A drone's 175 g battery slides in from the tail and is held by two catches, one on each side. The owner squeezes both and pulls. One design must serve both sides. Datum: the pack's centre plane, x outward, y to the tail with the tail face at y = 5, z up from the catch's centre, in mm.

- Guide in the pack: a channel 7.5 (y) by 5.6 (z) at x = 0, which tapers to 7.3 by 5.3 at the case wall, x = 13.35. The wall has a slot, y −3.2 to 2, z ±1.15.
- A groove 2.6 wide above the channel ends at x = 0 and can stop the catch. On the other side of the pack it lies below the channel.
- The drone's shell: inner face near x = 16.1, with a window y −3.5 to 2, z ±1.45.
- One spring, 3 across, pushes both catches apart. Its end is at x = 12, and it gives about 3.3 N at rest.
- The tail face has an opening out to x = 10.2, 4.2 high.
- It must snap in unaided as the pack goes home.
- 120,000 a year.

A catch that slides every time the battery is changed, without oil, suits acetal. Injection moulding makes nose, slider and finger tab in one piece.

The slider is 7.2 x 5.2 mm at its thickest, x = 7.5, where the channel is 7.4 x 5.45 mm; it tapers from there to both ends. The nose is 2 mm thick and reaches x = 17.1, about 1 mm into the shell's window. Its front is a ramp, so the shell pushes it in as the pack slides home. Its rear face is square and holds.

Squeezing moves it 1.8 mm, which draws the nose about 0.8 mm clear of the shell. A small rib in the groove then meets the end at x = 0, so a hard squeeze loads the case and not the spring. The spring sits in a blind pocket that ends at x = 12.

The tab stands 7 mm behind the tail face and is 9 mm high, with a lip at its end for the pull. Turned half round about the y axis, the same piece fits the other side.

The part in FreeCAD (millimetres):

```python
"""Battery latch. A slider with a ramped nose for the top shell's window, a stop rib, and a lipped finger tab at the tail."""

import math

import FreeCAD as App
import Part
from FreeCAD import Vector

DRAFT = 0.6
TAIL = 60
LATCH_WINDOW = (51.5, 57)
PACK_HALF = 14.45
PACK_WALL = 1.1
LATCH_Y, LATCH_GAP, LATCH_POCKET, LATCH_TAB = 55, 1.8, 12, (7, 9)
LATCH_SPRING = dict(wire=0.4, outer=3, active_coils=22, free_length=29, fitted_length=2 * LATCH_POCKET)


def centred(w, h, y=0, z=0):
    return y - w / 2, y + w / 2, z - h / 2, z + h / 2


def outline(bounds, x, r=0):
    """A rectangle across the X axis, with corners of radius r."""
    y0, y1, z0, z1 = bounds
    if not r:
        return Part.makePolygon([Vector(x, y0, z0), Vector(x, y1, z0), Vector(x, y1, z1), Vector(x, y0, z1), Vector(x, y0, z0)])
    corners = [(y1 - r, z0 + r, -90), (y1 - r, z1 - r, 0), (y0 + r, z1 - r, 90), (y0 + r, z0 + r, 180)]
    arcs = []
    for y, z, start in corners:
        angles = [math.radians(start + a) for a in (0, 45, 90)]
        arcs.append([Vector(x, y + r * math.cos(a), z + r * math.sin(a)) for a in angles])
    edges = []
    for previous, arc in zip(arcs[-1:] + arcs[:-1], arcs):
        edges.append(Part.LineSegment(previous[2], arc[0]).toShape())
        edges.append(Part.Arc(*arc).toShape())
    return Part.Wire(edges)


def pad(bounds, x0, x1, r=0, draft=DRAFT):
    """Extrudes the outline from x0 to x1; it narrows by the draft on the way."""
    d = abs(x1 - x0) * math.tan(math.radians(draft))
    y0, y1, z0, z1 = bounds
    end = (y0 + d, y1 - d, z0 + d, z1 - d)
    return Part.makeLoft([outline(bounds, x0, r), outline(end, x1, r and max(r - d, 0.1))], True, True)


shoulder, back = PACK_HALF - PACK_WALL, LATCH_WINDOW[1] - LATCH_Y - 0.5
slider = pad(centred(7.2, 5.2), 7.5, LATCH_GAP)
front = pad(centred(7.2, 5.2), 7.5, shoulder)

points = [(shoulder, -3), (15.2, -3), (17.1, 0), (17.1, back), (shoulder, back)]
nose = Part.Face(Part.makePolygon([Vector(x, y, -1) for x, y in points + points[:1]])).extrude(Vector(0, 0, 2))

rib = pad(centred(2, 1.8, 0, 2.8), 7.5, LATCH_GAP)

face, (proud, high) = TAIL - LATCH_Y, LATCH_TAB
arm = Part.makeBox(2.5, face + 1 - 3, 3.8, Vector(7.5, 3, -1.9))
tab = pad((face + 0.4, face + proud, -high / 2, high / 2), 7.5, 9.9, r=1)
lip = pad((face + proud - 1.6, face + proud - 0.1, 0.8 - high / 2, high / 2 - 0.8), 9.9, 11.5, r=0.5, draft=5)

radius, depth = (LATCH_SPRING["outer"] + 0.4) / 2, LATCH_POCKET - LATCH_GAP
pocket = Part.makeCone(radius, radius - depth * math.tan(math.radians(DRAFT)), depth, Vector(LATCH_GAP, 0, 0), Vector(1, 0, 0))

result = slider.multiFuse([front, nose, rib, arm, tab, lip]).removeSplitter().cut(pocket)
Part.show(result)
```
